The last joint of a robot arm turns the tool through this part. On one side, the tool end has a recess of Ø71 and 5.5 mm deep, with ten M3 hexagon bolts standing in it on Ø61, washers Ø6; a spanner comes in from the side, just behind the recess, and a radial M2 screw, 2 mm from the floor and at 80.5° from midway between two bolts, anticlockwise as one looks into the recess, fixes the angle. On the other side, 6.5 mm from the recess's floor, is the reducer's output face: Ø50, 36 mm bore, an O-ring in a groove from Ø37.5 to 40.3, and eight clearance holes on Ø44, whose M3 threads begin 6 mm behind the face. From the floor, a Ø33 hub also occupies 2 to 4 mm on four M2 screws on Ø28, and a 16 × 22 × 3 lip seal 5 to 8 mm, with grease behind it. A hard stop brings 65 N m about the axis. 1,500 a year are wanted.

Here the reducer's face ends at radius 25 and the bolts' washers begin at 27.5, so the bolts can stand round the reducer and the flange stays a flat disc.

It is Ø70.92 and 5.5 mm thick, with ten keyholes. The heads pass through 7 mm eyes, and a 13° twist brings them over the narrow slots. Behind, a Ø50 step 1 mm high meets the reducer, which keeps the plate's back clear for the spanner, and a Ø35.9 pilot centres it.

Eight M3 × 16 screws go in from the front, their heads sunk 3.2 mm so that the face stays flat. Their counterbores lie between radius 19 and 25, which leaves 2.5 mm to the hub's recess and 2 mm to the eyes. In grade 12.9 they hold 8 × 3.8 kN × 0.15 × 22 mm = 100 N m against 65.

With so little metal between the holes I take 7075, turned, milled and anodised. The seal's seat is turned into the back. The hub's four M2 threads run through into the grease, so their screws are set with thread locker, which seals them.

The part in FreeCAD (millimetres):

```python
"""Output flange 14."""

import math

import FreeCAD as App
import Part
from FreeCAD import Vector

PITCH = {2: 0.4, 2.5: 0.45, 3: 0.5, 4: 0.7, 5: 0.8, 6: 1}  # ISO metric coarse
CLEAR = {2: 2.4, 2.5: 2.9, 3: 3.4, 4: 4.5, 5: 5.5, 6: 6.6, 10: 11}
COUNTERBORE = {3: 6, 4: 8, 5: 10}
PILOT_PLAY = 0.08
EDGE, SPOT_FACE = 0.4, 0.3  # lead-in chamfer; the flat under a locating screw

# Coupling
coupling_d, flange, t = 75, 71, 5.5
bolt, count, r, eye, twist = 3, 10, 30.5, 7, 13
lock, lock_length, lock_angle = 2, 6, 80.5
LAND = 1.5  # of the recess's depth, at its mouth; the locating screw sits midway in the rest

# Tube hub and front seal
front_seal = (16, 22, 3)
tube_hub, tube_hub_t, tube_screw, tube_screw_r = 33, 2, 2, 14
FLANGE_PILOT = 1.5

# Reducer
gear_screw = 3
spline, spline_circle, spline_count = 50, 44, 8
teeth, flange_t = 36, 6.5

Z = Vector(0, 0, 1)


def polar(r, degrees, z=0):
    return Vector(r * math.cos(math.radians(degrees)), r * math.sin(math.radians(degrees)), z)


def circle_of(r, count, z=0):
    """Evenly spaced points; they straddle the x axis."""
    return [polar(r, 180 / count + n * 360 / count, z) for n in range(count)]


def outline(*corners):
    """A half section in the XZ plane, from corners (diameter, z) or (diameter, z, chamfer)."""
    points, spots = [], [Vector(c[0] / 2, 0, c[1]) for c in corners]
    for n, (corner, here) in enumerate(zip(corners, spots)):
        beside = (spots[n - 1], spots[(n + 1) % len(spots)])
        points += [here + (p - here).normalize() * corner[2] for p in beside] if len(corner) > 2 else [here]
    return points


def revolved(points):
    """Revolves a half section about z."""
    half = Part.Face(Part.makePolygon(points + [points[0]]))
    return half.revolve(Vector(0, 0, 0), Z, 360)


def lock_thread():
    """The blind thread of the locating screw, from the coupling's flange inwards."""
    grip = lock_length + SPOT_FACE - (coupling_d - flange) / 2
    depth = round(grip + 1.7 * PITCH[lock], 1)
    drilled = depth + 1.7 * PITCH[lock]
    start, inwards = polar(flange / 2, lock_angle, (t - LAND) / 2), polar(-1, lock_angle)
    return [Part.makeCylinder(lock / 2, depth, start, inwards),
            Part.makeCylinder((lock - PITCH[lock]) / 2, drilled, start, inwards)]


def keyholes():
    cuts = []
    w = CLEAR[bolt] / 2
    for n in range(count):
        start = 180 / count + n * 360 / count
        middle, end = start + twist / 2, start + twist
        # The slot's far end lies inside the eye
        tip = polar(r, start) - polar(w, start + 90)
        slot = Part.Wire([
            Part.Arc(polar(r - w, start), tip, polar(r + w, start)).toShape(),
            Part.Arc(polar(r + w, start), polar(r + w, middle), polar(r + w, end)).toShape(),
            Part.LineSegment(polar(r + w, end), polar(r - w, end)).toShape(),
            Part.Arc(polar(r - w, end), polar(r - w, middle), polar(r - w, start)).toShape(),
        ])
        cuts.append(Part.Face(slot).extrude(Z * t))
        cuts.append(Part.makeCylinder(eye / 2, t, polar(r, end)))
    return cuts


def flange_outline():
    """The recess in its face centres the tube hub; the seat in its back takes the front seal."""
    top = flange_t + FLANGE_PILOT
    d, sunk, (_, seal, width) = flange - PILOT_PLAY, tube_screw + tube_hub_t, front_seal
    return outline((tube_hub, 0, EDGE), (d, 0, EDGE), (d, t, EDGE), (spline, t), (spline, flange_t, EDGE), (teeth - PILOT_PLAY, flange_t),
                   (teeth - PILOT_PLAY, top, EDGE), (seal, top, EDGE), (seal, top - width), (seal - 3, top - width), (seal - 3, sunk, 0.2), (tube_hub, sunk))


def flange_holes():
    sunk, back = tube_screw + tube_hub_t, flange_t + FLANGE_PILOT
    cuts = []
    for p in circle_of(spline_circle / 2, spline_count):
        cuts.append(Part.makeCylinder(CLEAR[gear_screw] / 2, flange_t, p))
        cuts.append(Part.makeCylinder(COUNTERBORE[gear_screw] / 2, gear_screw + 0.2, p))
    for p in circle_of(tube_screw_r, 4, sunk):
        cuts.append(Part.makeCylinder(tube_screw / 2, back - sunk, p))
    return cuts


part = revolved(flange_outline())
part = part.cut(keyholes())
part = part.cut(flange_holes())
part = part.cut(lock_thread())

result = part.removeSplitter()
Part.show(result)
```
